We need the chassis of a small tracked classroom robot, 3,000 a year. Datum is the centre of its top face, which lies 49.5 mm above the floor; y runs rearward.

Two gearmotors, 25 mm across and 54 long, lie crosswise inside, 20.3 below the top: the left at y -36.9, the right at y +36.9. Each bears on its side wall with a 7 mm boss and two M3 holes 17 apart, one above the other. The opposite end of each side carries an M4 idler axle at the same height, which must shift from 1 mm inward to 3 outward along y. The side walls' outer faces are 72 apart. A stalled track pulls an axle with 19 N, 26 mm outside the wall.

M3 fixings on top: (±18, -18), (±18, 0), (±10, -17), (±22, 34.5). Leads pass a 16 mm grommet hole at (0, -8). Pupils want 4.8 mm brick holes on an 8 mm grid at the front. A display's back is at y -74.

One folded sheet can carry motors, axles and everything on top, and at 3,000 a year it needs no mould. I use 1.5 mm 5052-H32, which folds cleanly at a 1.5 mm inside radius, laser-cut and then anodised.

All four sides fold down, 35 mm deep. That covers the 25 mm gearbox with 2.2 mm to spare below and keeps 14.5 mm off the floor. Each wall stops 3 mm short of the corners, so the bends don't run into each other. At 122 mm long, the hull leaves 13 mm to the display.

The motor's boss gets a 7.3 mm hole and its screws 3.4 mm holes. The idler's axle gets a 4.3 mm wide slot with 4 mm of travel. Three rows of seven brick holes fill the nose, and the front row stays 3.6 mm clear of the bend. How far the wall gives under the 0.5 N m from a stalled track is to be tested.

CAD program (CadQuery, mm):

```python
"""Hull."""

import math
import cadquery as cq

M3_CLEAR = 3.4
GRID, BRICK_HOLE = 8, 4.8  # brick-compatible beam holes
PITCH, TEETH, STRAIGHT_LINKS = 8.2, 20, 8
GROUSER_R = 3.3
CHORD_R = PITCH / 2 / math.tan(math.pi / TEETH)
AXLE_Y, AXLE_Z = (STRAIGHT_LINKS + 1) * PITCH / 2, CHORD_R + GROUSER_R
HULL_W, HULL_L, HULL_H, HULL_TOP = 72, 122, 35, 49.5
HULL_T, HULL_BEND_R, HULL_CORNER_R = 1.5, 1.5, 3
NOSE_GRID, NOSE_GRID_Y = (7, 3), -44
HULL_CABLE_D = 16
HULL_CABLE_Y = -8
AXLE_HOLE, IDLER_TRAVEL = 4.3, (-1, 3)  # the idler's axle slides in a slot to set the track's slack
COLUMNS = [(x, y) for y in (-18, 0) for x in (-18, 18)]
LINE_PILLARS = [(-10, -17), (10, -17)]
MOTOR_BOSS = (7, 2.5)
MOTOR_SCREWS = 17
HOLDER_Y = 34.5
HOLDER_SCREW_X = 22
HOLDER_SCREWS = [(side * HOLDER_SCREW_X, HOLDER_Y) for side in (-1, 1)]


def quarter_bend(plane, centre, inner, outer):
    """The section of a right-angle bend."""
    s = math.sqrt(0.5)
    return (
        cq.Workplane(plane, origin=centre)
        .moveTo(outer, 0)
        .threePointArc((outer * s, outer * s), (0, outer))
        .lineTo(0, inner)
        .threePointArc((inner * s, inner * s), (inner, 0))
        .close()
    )


def hull_top():
    return (
        cq.Workplane("XY")
        .rect(HULL_W - 2 * (HULL_T + HULL_BEND_R), HULL_L - 2 * (HULL_T + HULL_BEND_R))
        .extrude(-HULL_T)
        .pushPoints(COLUMNS + LINE_PILLARS + HOLDER_SCREWS)
        .hole(M3_CLEAR)
        .pushPoints([(0, HULL_CABLE_Y)])
        .hole(HULL_CABLE_D)
        .center(0, NOSE_GRID_Y)
        .rarray(GRID, GRID, *NOSE_GRID)
        .hole(BRICK_HOLE)
    )


def hull_wall(across, length, axles):
    """A wall seen from outside; y = 0 is where its bend ends."""
    bend = HULL_T + HULL_BEND_R
    wall = (
        cq.Workplane("YZ", origin=(across / 2, 0, -bend))
        .moveTo(0, -(HULL_H - bend) / 2)
        .rect(length - 2 * bend, HULL_H - bend)
        .extrude(-HULL_T)
        .edges("|X and <Z")
        .fillet(HULL_CORNER_R)
    )
    if axles:
        axle_y = AXLE_Z - HULL_TOP + bend
        wall = (
            wall.pushPoints([(-AXLE_Y, axle_y)])
            .hole(MOTOR_BOSS[0] + 0.3)
            .pushPoints([(-AXLE_Y, axle_y + side * MOTOR_SCREWS / 2) for side in (-1, 1)])
            .hole(M3_CLEAR)
            .pushPoints([(AXLE_Y + sum(IDLER_TRAVEL) / 2, axle_y)])
            .slot2D(IDLER_TRAVEL[1] - IDLER_TRAVEL[0] + AXLE_HOLE, AXLE_HOLE)
            .cutBlind(-HULL_T)
        )
    return wall


bend = HULL_T + HULL_BEND_R
hull = hull_top()
for turn in range(0, 360, 90):
    across, length = (HULL_L, HULL_W) if turn % 180 else (HULL_W, HULL_L)
    wall = hull_wall(across, length, axles=not turn % 180)
    fold = quarter_bend("XZ", (across / 2 - bend, 0, -bend), HULL_BEND_R, bend).extrude(length / 2 - bend, both=True)
    hull = hull.union(fold.union(wall).rotate((0, 0, 0), (0, 0, 1), turn))

result = hull
```
